Please design the upper cover for the sides of a gas cabinet. Other machines stand against both sides, so it must lie flat, and it comes off only for repairs. Each cabinet has two, 80 a year, and one kind should fit left and right.

Heights count from the floor, depths from the frame's front face. The frame is 1120 deep and ends at 1930. It has M5 threads at:
- depths 11 and 1109, heights 789, 1177, 1601 and 1877
- height 1912.5, depths 280, 560 and 840
- height 752.5, depths 327, 560 and 793

The lower cover ends at 739, but four of its teeth rise to 766.5. They are 91 wide, centred at 210.5, 443.5, 676.5 and 909.5, and are screwed to the same rail, which reaches from 735 to 770.

The cover carries only its own weight and the cabinet's slight suction. Its outside stays below 60 °C.

A flat blank is enough, since posts and rails back its four sides and nothing hangs on the cover. It is laser-cut from 1.5 mm DC01 and powder-coated. At 1117 × 1190 it weighs 1.117 × 1.19 × 1.5 × 7.85 = 15.7 kg, which two people fit easily. Unfolded edges also keep it close to the frame, with the next machine alongside.

The lower edge has four notches, 93 wide, that pass the other cover's teeth with 1 mm on each side. Between them the sheet reaches down to 740. Both covers thus have their screws in one row along the middle of the rail. The two outer notches are 4.5 higher than the inner ones. They end at 772, 2 above the rail, so each leaves a slit of 2 × 93 into the cabinet, through which the suction draws in a little air.

Fourteen 5.5 holes take the M5 screws, with 0.5 mm of play for a welded frame. Holes and notches are symmetrical from front to rear, so one sheet, turned round, fits either side. The vertical edges stop 1.5 short of the frame's faces.

The part in build123d (millimetres):

```python
"""Upper side sheet, as it lies on the left side. The origin is on its inner face, at half the frame's depth and 739.5 above the floor; y runs to the rear, z up."""

from build123d import *

def grid(us, vs):
    return [(u, v) for u in us for v in vs]


def both(size):
    return (-size, size)


CUT = Mode.SUBTRACT
CLEAR = {3: 3.4, 4: 4.5, 5: 5.5, 6: 6.6, 8: 9, 10: 11, 16: 18}  # clearance holes, up to M10 to ISO 273 medium
DEPTH = 1120
TOP_Z = 1930
TUBE = 35
HALF = TUBE / 2
MID_Y = DEPTH / 2
SEAM_RAIL_Z = 735
WALL_T = 1.5
WALL_EDGE = 1.5
WALL_R = 5
SEAM_Z, SEAM_GAP, TOOTH_W, TOOTH_H, TOOTH_PITCH, TOOTH_SLIT = 739.5, 1, 92, 27.5, 116.5, 4.5
EDGE_SCREW_Y = 11
EDGE_SCREW_ZS = (150, 420, 690, 789, 1177, 1601, 1877)
TOP_SCREW_PITCH = 280
EDGE_SCREWS = grid((EDGE_SCREW_Y, DEPTH - EDGE_SCREW_Y), EDGE_SCREW_ZS)
UPPER_SCREWS = [p for p in EDGE_SCREWS if p[1] > SEAM_Z] + [(MID_Y + k * TOP_SCREW_PITCH, TOP_Z - HALF) for k in (-1, 0, 1)] + [(MID_Y + k * TOOTH_PITCH, SEAM_RAIL_Z + HALF) for k in (-2, 0, 2)]


def outline_of(points, mode=Mode.ADD):
    """A polygon in the open sketch, whichever way its points run."""
    turn = sum(a[0] * b[1] - a[1] * b[0] for a, b in zip(points, points[1:] + points[:1]))
    Polygon(*(points if turn > 0 else points[::-1]), align=None, mode=mode)


def pierce(points, d):
    """Round holes in the open sketch."""
    with Locations(*points):
        Circle(d / 2, mode=CUT)


def seam(gap, slit):
    """The toothed line between the side sheets, from front to rear, set off by gap; the outer teeth end slit higher."""
    line = [(WALL_EDGE, SEAM_Z + gap)]
    for k in (-3, -1, 1, 3):
        y0, y1 = (MID_Y + k * TOOTH_PITCH + v for v in both(TOOTH_W / 2 + gap))
        top = SEAM_Z + TOOTH_H + gap + slit * (abs(k) == 3)
        line += [(y0, SEAM_Z + gap), (y0, top), (y1, top), (y1, SEAM_Z + gap)]
    return line + [(DEPTH - WALL_EDGE, SEAM_Z + gap)]


with BuildPart() as piece:
    with BuildSketch(Plane.YZ.shift_origin((0, -MID_Y, -SEAM_Z))) as blank:
        outline_of([*seam(SEAM_GAP / 2, TOOTH_SLIT), (DEPTH - WALL_EDGE, TOP_Z), (WALL_EDGE, TOP_Z)])
        fillet([v for v in blank.vertices() if not SEAM_Z + TOOTH_H + SEAM_GAP < v.Y < TOP_Z - 1], WALL_R)
        pierce(UPPER_SCREWS, CLEAR[5])
    extrude(amount=-WALL_T)

result = piece.part
```
